Inside a control cabinet of 1.5 mm stainless sheet, a mounting plate 4 mm thick must be held with its rear face 20 mm from the wall, at four points on a pattern of 580 × 610 mm. The plate and its switchgear weigh about 25 kg, have 8 mm holes for M6 × 12 screws at those points, and are put in and taken out from the open side only. The outside of that wall is wiped down and must stay free of holes and screw heads; 80 supports are needed a year.

No hole may go through the wall, so the support is welded to its inside and holds the thread itself. It is a round post turned from stainless 304 bar, the same steel as the wall.

The length is 20 mm, as the plate's position asks. The bore is tapped M6 right through, which is simpler than a blind thread; the wall closes the far end. An M6 × 12 screw through the 4 mm plate uses 8 mm of it.

The diameter is 16 mm. Its end, 15 mm across inside the chamfer, bears on 3.5 mm of plate all round the 8 mm hole, or 2.5 mm at the narrowest if the post sits 1 mm off. The full diameter gives the thin wall a wide ring of weld. Each post carries 60 N at about 22 mm from the wall, only 1.3 N m.

A 0.5 mm chamfer on the plate's end removes the burr, so that the plate seats flat.

CAD program (build123d, mm):

```python
"""Backplate spacer."""

from build123d import *

SPACER = 20


def outline(plane, points):
    """A sketch through the points (u, v), with a round at each (u, v, radius)."""
    with BuildSketch(plane) as section:
        with BuildLine():
            Polyline(*[p[:2] for p in points], close=True)
        make_face()
        for u, v, radius in [p for p in points if len(p) == 3]:
            fillet(section.vertices().sort_by_distance((u, v, 0))[0], radius)
    return section.sketch


def turned(steps, mode=Mode.ADD):
    """A body about Z through the points (diameter, z)."""
    revolve(outline(Plane.XZ, [(d / 2, z) for d, z in steps]), Axis.Z, mode=mode)


with BuildPart() as piece:
    turned([(6, 0), (16, 0), (16, SPACER - 0.5), (15, SPACER), (6, SPACER)])

result = piece.part
```
